The rear axle of a truck rocks on a fore-and-aft pivot, with a steered drive unit on its left and a caster on its right. This is the upright member at its front end, 150 a year.

Sizes in mm from the pivot axis; depths are rearward from the chassis wall in front.
- The pivot runs in a 44 mm bush, 25 long. Leave 5 for a thrust washer at the wall.
- The drive unit hangs from a level 25.4 plate with its underside 324 up. Its steering axis is 298 left, 212 deep.
- The turning gearbox sweeps a radius of 183, up to 232 above the pivot.
- The caster hangs from a level 25.4 plate, underside 77 up, its axis 310 right.
- An upright web, 19 thick, joins the two level plates. Its front end is welded to this member's rear face, 68 to 87 left and 57 to 324 up.
- Chassis stops limit the rock to 2 degrees. They stand over this member at 355 to 405 left and 350 to 400 right.
- The axle carries 20 kN, nearly half of it at this end.

The gearbox sweeps to within 29 mm of the wall. A 25.4 mm plate behind a 5 mm washer reaches 30.4 mm, so the two would touch. The plate's left arm therefore stays above the sweep: its underside is 252 mm over the pivot, 20 mm clear.

That gives a cranked plate of S355, high on the left, low on the right and deepest beside the pivot. Its top edges are flush with the two level plates, which butt against its rear face and are welded there. The same edges meet the chassis stops, so no extra stop blocks are needed on the axle.

Stress is low. Some 4.5 kN at the caster gives about 11 MPa where the right arm is 152 mm deep. Stiffness and weld length set the size. The 44 mm bush seat is bored after cutting, and three 9 mm holes clamp the long plate to the machine's table for that.

Welds set the place of two of these holes. At 90 left of the pivot, the first would overlap the web's end by 1.5 mm, so it is 120 left, 28 mm clear of the web. At 67 above the pivot, the one 320 right would end only 5.5 mm under the caster's plate, in the way of its weld. It is 52 above, which leaves 20 mm.

The part in CadQuery (millimetres):

```python
"""Axle front.

x runs rearward from the fork face, y to the right from the truck's centre plane, z up from the floor.
The pivot axis lies at y = -20, z = 168; the chassis wall's rear face at x = 805.88.
"""

import cadquery as cq

PLATE_16 = 15.88
PLATE_25 = 25.4
FIXTURE_HOLE = 9  # holds a long plate to the mill's table while it is bored
LEAD_IN = 0.8
THRUST_GAP = 5
REAR_WALL = 790
BAY_BACK = REAR_WALL + PLATE_16
PIVOT_Y = -20
PIVOT_Z = 168
BUSH_D = 44
AXLE_FRONT = BAY_BACK + THRUST_GAP
AXLE_WEB_Y = -88
AXLE_SPAN = (-440, 400)
AXLE_IN = AXLE_FRONT + PLATE_25
DRIVE_SEAT = 492
CASTER_SEAT = 245
DRIVE_TOP, CASTER_TOP = DRIVE_SEAT + PLATE_25, CASTER_SEAT + PLATE_25
GEAR_Z = 420

AXLE_FRONT_CLAMPS = [(-330, 470), (-140, 330), (300, 220)]  # clear of the welds of the web and the level plates

left, right = AXLE_SPAN

# corners (y, z, radius); a radius of 0 leaves the corner sharp
corners = [
    (left, GEAR_Z, 15),
    (-230, GEAR_Z, 80),
    (PIVOT_Y - 55, PIVOT_Z - 50, 40),
    (PIVOT_Y + 80, PIVOT_Z - 50, 40),
    (right, CASTER_TOP - 70, 15),
    (right, CASTER_TOP, 0),
    (0, CASTER_TOP, 20),
    (AXLE_WEB_Y, DRIVE_TOP, 0),
    (left, DRIVE_TOP, 0),
]

plate = (
    cq.Workplane("YZ", origin=(AXLE_FRONT, 0, 0))
    .polyline([(y, z) for y, z, _ in corners])
    .close()
    .extrude(PLATE_25)
)
for y, z, radius in corners:
    if radius:
        corner = cq.selectors.NearestToPointSelector((AXLE_FRONT + PLATE_25 / 2, y, z))
        plate = plate.edges("|X").edges(corner).fillet(radius)

# fixture holes, and the bush's H7 seat with a lead-in at the rear face
plate = (
    plate.copyWorkplane(cq.Workplane("YZ", origin=(AXLE_IN, 0, 0)))
    .pushPoints(AXLE_FRONT_CLAMPS)
    .hole(FIXTURE_HOLE)
    .copyWorkplane(cq.Workplane("YZ", origin=(AXLE_IN, 0, 0)))
    .pushPoints([(PIVOT_Y, PIVOT_Z)])
    .cskHole(BUSH_D, BUSH_D + 2 * LEAD_IN, 90)
)

result = plate
```
